On the round load disc of a machinery skate, this stop keeps the machine's foot from sliding while the skate pulls. The disc is 290 mm across and 14 mm thick; measured from its axis, the stop's working face stands 86 mm out, and an opposite stop, 20 mm high, faces it from 77 mm on the other side. The foot pushes against the face with 6.3 kN, and with twice that when starting, and a wide flat machine base may instead lie across both stops and put all 98 kN on this one. Make 300 a year, for dusty halls.

Two loads shape this block: a push of up to 12.6 kN at its face, and 98 kN from above. It must also be exactly as high as its partner, 20 mm, so that a flat base rests on both.

I mill it all over from C45 flat bar, 16 x 140 x 20 mm, and blacken it. Inside its 1 mm chamfers the top measures 14 x 138 mm, so 98 kN presses with 51 MPa.

Three M8 screws come up through the disc, 50 mm apart. The top thus stays whole, with no screw heads under the machine. The threads are 14 mm deep, and the drill's point stops about 2 mm below the top.

If the foot pushes near the top edge, 19 mm up, the block tries to tip about its outer edge, 8 mm from the screws. Each screw then pulls 12.6 x 19/8/3 = 10 kN, or about 270 MPa in an M8.

CAD program (OpenSCAD, mm):

```openscad
/*
Plain block.

The origin is the middle of its underside, which lies on the disc. The disc's axis is at x = -94, so the working face is the one on -x.
*/

$fn = 96;

PITCH = 1.25;     // M8
TAP_DRILL = 6.8;  // M8
WEDGE_H = 20;
BAR_L = 140;
BAR_W = 16;
BAR_H = WEDGE_H;
BAR_HOLES = [-50, 0, 50];  // screwed from below
BAR_THREAD = 14;
BLOCK_EDGE = 1;
eps = 0.01;

// Depth of the full tap-drill diameter under a thread of that depth.
function drill_depth(depth) = depth + 2 * PITCH;

// A drilled hole along -z, ending in the drill's point.
module tapped_hole(size, depth) {
    bottom = drill_depth(depth);
    rotate_extrude()
        polygon([
            [0, eps],
            [size / 2, eps],
            [size / 2, -depth],
            [TAP_DRILL / 2, -depth],
            [TAP_DRILL / 2, -bottom],
            [0, -bottom - TAP_DRILL / 2 * tan(20)]
        ]);
}

// A block standing on z = 0, chamfered around its top.
module chamfered_block(w, l, h, edge) {
    hull() {
        translate([-w / 2, -l / 2, 0])
            cube([w, l, h - edge]);
        translate([-w / 2 + edge, -l / 2 + edge, 0])
            cube([w - 2 * edge, l - 2 * edge, h]);
    }
}

difference() {
    chamfered_block(BAR_W, BAR_L, BAR_H, BLOCK_EDGE);
    for (y = BAR_HOLES)
        translate([0, y, 0])
            rotate([180, 0, 0])
                tapped_hole(8, BAR_THREAD);
}
```
